A manual probe head clings by vacuum to the platen of a wafer test station. This part closes the gap round the evacuated recess under its steel foot.
- Hold the head with at least 100 N at 200 mbar absolute, on steel or aluminium platens.
- Once the head is gripped, its foot must rest metal on metal, so that it stands still.
- With air let in, one hand slides the head about.
- Heights count from the foot's sole. The recess has its ceiling at 1 mm. Round its edge runs a groove 4.5 mm wide with its floor at 2.3 mm. The groove's outer wall measures 37 x 44.4 mm, with corners of 6 mm radius, and reaches down to the sole.
- Room air, 15 to 35 °C.
- 200 a year.

At 200 mbar absolute the pressure difference is 0.08 N/mm², so 100 N needs 1,250 mm² inside the sealing line. I run that line 1 mm inside the groove's outer wall. It encloses 35 x 42.4 mm, or 1,460 mm² with its rounded corners, which gives 117 N.

The seal is a lip 0.9 mm thick that flares outward and down. Outside air then presses it onto the platen; a lip pointing inward would be lifted off. It stands 0.3 mm proud of the sole. Behind its edge 0.5 mm is free to the groove's wall, so the lip can bend back until the steel lands.

A foot 1.8 mm wide and 1.3 mm high is glued into the groove's inner corner and ends flush with the recess ceiling. Compression moulding in nitrile makes the loop in one piece, with no joint to leak.

The part in OpenSCAD (millimetres):

```openscad
// Base seal.

$fn = 96;

SEAL_W = 37;  // the groove; the lip in it holds down with 120 N at 200 mbar
SEAL_L = 44.4;
SEAL_R = 6;
SEAL_BAND = 4.5;
SEAL_GROOVE = 2.3;
RECESS = 1;
SEAL_PROUD = 0.3;  // the lip bends back so far, and the head rests on its steel sole

// the section: [distance in from the groove's wall, z]
section = [
    [1, -SEAL_PROUD], [3.1, RECESS], [SEAL_BAND, RECESS], [SEAL_BAND, SEAL_GROOVE],
    [2.7, SEAL_GROOVE], [2.7, 1.8], [0.5, 0.45]
];

// carries a section around a rounded rectangle
module rounded_ring(w, l, r, section) {
    steps = $fn / 4;
    corners = [[1, 1], [-1, 1], [-1, -1], [1, -1]];
    n = len(section);
    rings = 4 * (steps + 1);

    points = [
        for (q = [0 : 3], j = [0 : steps], p = section)
            let (a = 90 * (q + j / steps))
            [corners[q][0] * (w / 2 - r) + (r - p[0]) * cos(a),
             corners[q][1] * (l / 2 - r) + (r - p[0]) * sin(a),
             p[1]]
    ];
    faces = [
        for (i = [0 : rings - 1], k = [0 : n - 1])
            let (i2 = (i + 1) % rings, k2 = (k + 1) % n)
            [i * n + k, i2 * n + k, i2 * n + k2, i * n + k2]
    ];
    polyhedron(points = points, faces = faces, convexity = 6);
}

rounded_ring(SEAL_W, SEAL_L, SEAL_R, section);
```
